Between a plastic control box and its lid, splashes must be kept out to IP44, though the lid is held by only four screws and is taken off now and then for service. Both rims are 250 x 80 mm outside with 6 mm corner radii and 3 mm walls, and each corner has a solid post about 12 mm square; at the screws, on a 236 x 66 mm pattern, the lid has collars 6 mm in diameter that hold the rims 2.4 mm apart. The yearly need is 2,000, in a workshop with oily, water-based spray.

With 236 mm between screws, a hard rubber seal would bow the lid and leak in the middle. I use soft closed-cell NBR foam, 4 mm thick; NBR stands the oily spray, in which EPDM foam would swell. The collars stop it at 2.4 mm, a squeeze of 40 percent, which also takes up some warp of the two rims.

The outline follows the rims. The webs are 4 mm wide, 1 mm more than the walls: enough to cover them, and about as narrow as a strip of this foam can be cut and handled. At the corners they widen to 14 mm pads, which cover the posts and surround the collars with 6 mm holes.

It is flat and of one thickness, so a steel-rule die cuts outline, window and holes in one stroke. An adhesive face keeps it on the lid during service.

CAD program (CadQuery, mm):

```python
"""Lid gasket."""

import cadquery as cq

FOAM = 4
BOX_L = 250
BOX_H = 80
BOX_CORNER = 6
LID_SCREWS = (BOX_L - 14, BOX_H - 14)
GASKET_W, GASKET_PAD, GASKET_HOLE = 4, 14, 6

pads = (
    cq.Workplane("XY")
    .rarray(BOX_L, BOX_H, 2, 2)
    .rect(2 * GASKET_PAD, 2 * GASKET_PAD)
    .extrude(FOAM)
    .edges("|Z")
    .fillet(BOX_CORNER)
)
window = (
    cq.Workplane("XY")
    .rect(BOX_L - 2 * GASKET_W, BOX_H - 2 * GASKET_W)
    .extrude(FOAM)
    .cut(pads)
)
gasket = (
    cq.Workplane("XY")
    .rect(BOX_L, BOX_H)
    .extrude(FOAM)
    .edges("|Z")
    .fillet(BOX_CORNER)
    .cut(window)
    .faces(">Z")
    .workplane(origin=(0, 0, FOAM))
    .rarray(*LID_SCREWS, 2, 2)
    .hole(GASKET_HOLE)
)

result = gasket
```
